- Hangs a card reader under the crown of a toy robot and forms the rear side of the card's path.
- Millimetres: z from the table, x from the centre line, y to the rear of the body's axis.
- Above: two bosses of the crown, 4.4 across, end at z 107.2, at x ±10, y 23. They take 2.2 screws from below.
- Card: 52 wide, 0.5 thick, upright with its middle plane at y 15.5. It drops through a slot that ends at z 108.2, and its foot rests at z 99.5.
- In front: the card's guide, up to 56.6 wide, bears on this piece at y 16.1. It is held by two 2.2 screws from the front, at x ±23, z 94.5, which reach 4.5 into this piece.
- A child may push down on the card with 20 N, which the guide passes on.
- 100,000 a year.

The push is the only real load, and it acts 7.5 mm in front of the crown's bosses. A shelf 46 mm wide and 2.4 mm thick carries it. Across the two boss sockets about 36 mm of width is left: 20 × 7.5 / (36 × 2.4² / 6) = 4.3 MPa, low for ABS.

The whole piece is one moulding. A back wall 1.5 mm thick runs down from the shelf's front edge to z 98 and guides the card's rear face. Two arms at x ±23 go on down to the guide's screws and are 6 mm deep, which gives the threads their 4.5 mm.

Wall and arms share one flat front face at y 16.1, so the guide seats on a single plane. A slide forms that face and the pilot holes.

The shelf's sockets, 0.8 mm deep, locate it on the crown's bosses. A small bevel at the top of the wall leads the card in.

The part in build123d (millimetres):

```python
"""Reader bracket."""

import math
from build123d import *

DRAFT = 0.6
PILOT_D = 1.7
CLEAR_D = 2.6
SOCKET_D, SOCKET_H = 4.8, 0.8  # a boss's end stands in a socket and locates the piece
CARD_Y = 15.5
CARD_Z = 99.5
GUIDE_W = 52.6
GUIDE_GAP = 1.2
GUIDE_TOP = 108
READER_SCREW_X, READER_SCREW_Z, READER_BOSS = 23, 94.5, (10, 23)
BASE, CUT = (Align.CENTER, Align.CENTER, Align.MIN), Mode.SUBTRACT


def lean(high, draft=DRAFT):
    return abs(high) * math.tan(math.radians(draft))


def both_sides(*points):
    return [(side * x, y) for x, y in points for side in (1, -1)]


def pin(d, start, end, mode=Mode.ADD):
    """A plain cylinder along z."""
    with Locations((0, 0, min(start, end))):
        Cylinder(d / 2, abs(end - start), align=BASE, mode=mode)


def post(d, root, tip, mode=Mode.ADD, draft=DRAFT):
    """A drafted post or hole along z, d across at its tip."""
    with Locations(Location((0, 0, root), (0 if tip > root else 180, 0, 0))):
        Cone(d / 2 + lean(tip - root, draft), d / 2, abs(tip - root), align=BASE, mode=mode)


def bore(d, mouth, end, lead=0.3, angle=45):
    """A core pin's hole along z, with a lead-in at its mouth."""
    pin(d, mouth, end, CUT)
    post(d, mouth, mouth + math.copysign(lead, end - mouth), CUT, angle)


def pilot(mouth, end):
    """A drafted hole along z for a tapping screw, with a lead-in."""
    post(PILOT_D - 2 * lean(abs(end - mouth) - 3), mouth, end, CUT)
    post(PILOT_D, mouth, mouth + math.copysign(0.3, end - mouth), CUT, 45)


def rib(x, y, root, tip, mode=Mode.ADD, draft=DRAFT):
    """A drafted block or pocket along z, from x[0] to x[1] and y[0] to y[1] at its tip."""
    ends = [Wire.make_polygon([(x[0] - g, y[0] - g, z), (x[1] + g, y[0] - g, z), (x[1] + g, y[1] + g, z), (x[0] - g, y[1] + g, z)]) for z, g in ((root, lean(tip - root, draft)), (tip, 0))]
    add(Solid.make_loft(ends, ruled=True), mode=mode)


def outline(points, plane=Plane.XZ, radii=()):
    """A closed polygon as a sketch; radii: (index of a corner, its radius)."""
    with BuildSketch(plane) as sketch:
        turn = sum(a[0] * b[1] - a[1] * b[0] for a, b in zip(points, [*points[1:], points[0]]))
        Polygon(*(points if turn > 0 else points[::-1]), align=None)
        for corner, radius in radii:
            fillet(sketch.vertices().sort_by_distance(points[corner])[0], radius)
    return sketch.sketch


def rear_plane(y, z, x=0):
    """An upright plane that looks to the rear."""
    return Plane((x, y, z), x_dir=(-1, 0, 0), z_dir=(0, 1, 0))


front, half, shelf = CARD_Y + GUIDE_GAP / 2, GUIDE_W / 2 + 2, GUIDE_TOP - 2.4
with BuildPart() as bracket:
    rib((-half, half), (front - 1, front + 1.5), GUIDE_TOP, CARD_Z - 1.5)  # the card's back wall
    rib((-READER_SCREW_X, READER_SCREW_X), (front, READER_BOSS[1] + 3.8), GUIDE_TOP, shelf)
    for x, z in both_sides((READER_SCREW_X, READER_SCREW_Z)):
        rib((x - 2.1, x + 2.1), (front - 1, front + 6), GUIDE_TOP, z - 2.6)
    split(bisect_by=rear_plane(front, 0))
    with Locations(rear_plane(front, READER_SCREW_Z).location), Locations(*both_sides((READER_SCREW_X, 0))):
        pilot(0, 5.1)
    with Locations(*both_sides(READER_BOSS)):
        bore(SOCKET_D, GUIDE_TOP, GUIDE_TOP - SOCKET_H)
        pin(CLEAR_D, shelf, GUIDE_TOP, CUT)
    extrude(outline([(front, GUIDE_TOP - 1.2), (front + 0.5, GUIDE_TOP), (front, GUIDE_TOP)], Plane.YZ), half + 1, both=True, mode=CUT)  # leads the card in

result = bracket.part
```
